On the right side of a bench test machine, a see-through guard closes an opening 170 mm wide and 164 mm high between slotted frame members and keeps hands out and splashes in. The slots around the opening are 8.2 mm wide and 9 mm deep, and frame screws with 14 mm heads sit in the upright slots, centred 15 mm above and below the opening. It also carries a 0.4 kg water valve unit on two M4 screws, 23 mm to the rear of the opening's middle and 19 and 41 mm above it; 30 a year.

The frame's slots can hold the pane all round, so it needs no screws of its own. I rout it from 8 mm clear polycarbonate, which leaves 0.2 mm in the slot and takes a knock without shattering. Sheet sold as 8 mm can be 5% thicker, and at 8.4 mm it wouldn't enter the slot, so each sheet is measured first and only those of up to 8.1 mm are used.

The outline is 187.4 x 181.4 mm. Each edge stands 8.7 mm in its slot, 0.3 mm short of the floor. With square corners the pane would hit the frame screws' heads, which begin 8 mm beyond the opening. A 15 mm corner radius clears them.

The valve unit hangs on two 4.5 mm holes, drilled with clearance because a thread or a tight screw would start cracks in polycarbonate.

The part in build123d (millimetres):

```python
"""Right guard, drawn flat about the opening's middle: x runs to the machine's rear, y up."""

from build123d import *

UP = (0, 0, 1)
SIDES = (-1, 1)
UNDER = (Align.CENTER, Align.CENTER, Align.MAX)
CLEAR = {3: 3.4, 4: 4.5, 5: 5.5, 6: 6.6, 8: 9}
PROFILE = 30  # slotted profile 30, slot 8
FRAME_D = 230
TOP_Z = 465
MID_Y = FRAME_D / 2
MID_SLOT = 256
SIDE_L = FRAME_D - 2 * PROFILE
GUARD_T, GUARD_IN, GUARD_R = 8, 8.7, 15  # the side guards stand in the slots
UNIT_Y = 138
UNIT_Z = 383
UNIT_SCREW = 11


def at(point, z=UP, x=None):
    """A place at a point, with its z axis along z."""
    return Location(Plane(origin=point, z_dir=z, x_dir=x))


def holes(points, facing, *steps):
    """Holes of one or more steps (diameter, depth) in a face."""
    with Locations(*[at(p, facing) for p in points]):
        for d, depth in steps:
            Cylinder(d / 2, depth, align=UNDER, mode=Mode.SUBTRACT)


UPPER_GAP = (MID_SLOT + PROFILE / 2, TOP_Z - PROFILE)


def guard(gap):
    with BuildPart() as pane:
        with BuildSketch():
            RectangleRounded(SIDE_L + 2 * GUARD_IN, gap[1] - gap[0] + 2 * GUARD_IN, GUARD_R)
        extrude(amount=GUARD_T)
    return pane.part


with BuildPart() as pane:
    add(guard(UPPER_GAP))
    holes([(UNIT_Y - MID_Y, UNIT_Z + s * UNIT_SCREW - sum(UPPER_GAP) / 2, GUARD_T) for s in SIDES], UP, (CLEAR[4], GUARD_T))

result = pane.part
```
